Inside a telescoping arm, a lead screw runs in two angular contact bearings, 26 mm outside diameter, in a seat that ends flush with the front of an 18 mm aluminium plate. Something must keep them in when the screw pulls forward with up to 1,970 N.

The same piece is the telescope's inner end stop: a sliding tube, 32 mm outside and 22 mm inside at its end, runs back square against it. The screw's 16 mm thread has to pass through it during assembly. All this happens inside a square tube with a 39 mm bore. Space along the arm costs stroke. Quantity: 100 a year.

Two things meet this piece: bearing rings from behind and the sliding tube from in front. A flat plate with a hole serves both. The hole is 21 mm, wide enough for the 16 mm thread, and it still covers the outer ring's edge from 21 to 26 mm. It is also smaller than the tube's 22 mm bore, so nearly all of the tube's end face lands on the plate.

The plate is 36 mm square, which leaves 1.5 mm all round in the 39 mm bore. Four M3 screws at ±13 mm take 1,970 / 4 = 490 N each. Their heads reach in under the tube's rim, so they are countersunk; proud heads would take the stop's blow.

It is 6061, 3 mm thick: deep enough for the 1.7 mm countersinks, and little stroke is lost. Laser-cut, drilled and anodised.

The model, in CadQuery:

```python
"""Bearing retainer."""

import cadquery as cq

BOTH = (-1, 1)
CLEARANCE = {3: 3.4, 4: 4.5, 5: 5.5, 6: 6.6, 8: 9}  # ISO 273, medium
SUNK_HEAD = 2.24  # ISO 10642 head, in diameters


def corners(x, y, centre=(0, 0)):
    return [(centre[0] + i * x, centre[1] + j * y) for i in BOTH for j in BOTH]


RETAINER, RETAINER_T, RETAINER_SCREWS, THRUST_RELIEF = 36, 3, corners(13, 13), 21

retainer = (
    cq.Workplane("XY")
    .rect(RETAINER, RETAINER)
    .extrude(RETAINER_T)
    .edges("|Z")
    .fillet(3)
    .faces(">Z")
    .workplane(origin=(0, 0, 0))
    .hole(THRUST_RELIEF)
    .pushPoints(RETAINER_SCREWS)
    .cskHole(CLEARANCE[3], SUNK_HEAD * 3, 90)
)

result = retainer
```
